- Holds one wheel's gearmotor under the deck of a small cart. One sits on the right and one, mirrored about the centre line, on the left.
- Datum for the right side: x rearward from the wheel axis, y outward from the centre line, z up from the wheel axis.
- Deck: underside at z = 11. M3 screws come down at (±8.5, 25.7) and reach 5.5 mm below it.
- Motor: its flat top is at z = 5. Its bracket is held from below by M2 screws at (±9, 37.75), reaching 4 mm above z = 5.
- Circuit board, right side only: top face at z = 5, M2 screws from below at (-15.5, 24.5) and (-15.5, 40.5).
- Room: x -19.5 to 17, y 20.5 to 44. Just ahead of it, on the right, soldered pins stand 1.4 mm above the circuit board.
- Load: 8 N upward at the wheel, y = 61, and 0.18 N m about the wheel axis.
- Drives are taken off and refitted in repair. Dry indoor use.
- Quantity: 10,000 a year.

Deck and motor leave a 6 mm gap with flat faces on both sides. A 22 x 6 mm flat bar in aluminium 6061-T6 fills it, so the only cutting to outline is a saw cut to 31 mm. Metal threads also survive repeated repair better than screws driven into plastic.

All six holes go right through and are tapped. Turned over, the same piece fits the left side, where the two board holes stay empty. One part number then covers both sides.

The bar runs from x = -18.5 to 12.5, so the board holes sit 3 mm from its front end.

The wheel's 8 N tries to tip the bar about its outer edge at y = 43.5. The deck screws resist with 8 x 17.5 / 17.8 = 7.9 N, about 4 N each. A blocked wheel adds at most 180 / 17 = 10.6 N to one of them. Each has about 5 mm of full thread, or 10 turns.

The model, in build123d:

```python
"""Motor mount. The origin lies on the cart's centre line over the axle, in the middle of the bar's thickness."""

from build123d import *

screw_d = 3
mount_pitch, mount_y = 17, 25.7
mount_screws = [(end * mount_pitch / 2, side * mount_y) for side in (-1, 1) for end in (-1, 1)]
bracket_w = 11.5
bracket_pitch = 18
mount_t, mount_w, mount_front, mount_rear, mount_in = 6, 22, -18.5, 12.5, 21.5
mount_mid = mount_in + mount_w / 2
bracket_y = mount_in + mount_w - bracket_w / 2
bracket_screws = [(end * bracket_pitch / 2, bracket_y) for end in (-1, 1)]
small_screw_d = 2
tap_chamfer = 0.2
board_screws = [(-15.5, mount_mid + end * 8) for end in (-1, 1)]


def mount_holes():
    """Place and thread of each hole, as the bar lies on the right; the left one is turned over, and carries no board."""
    return [*[((x, y), screw_d) for x, y in mount_screws if y > 0], *[(at, small_screw_d) for at in (*bracket_screws, *board_screws)]]


with BuildPart() as mount:
    with Locations(((mount_front + mount_rear) / 2, mount_mid)):
        Box(mount_rear - mount_front, mount_w, mount_t)
    for at, d in mount_holes():
        with Locations(at):
            Hole(d / 2)
    chamfer(mount.edges().filter_by(GeomType.CIRCLE).group_by(Axis.Z)[-1], tap_chamfer)

result = mount.part
```
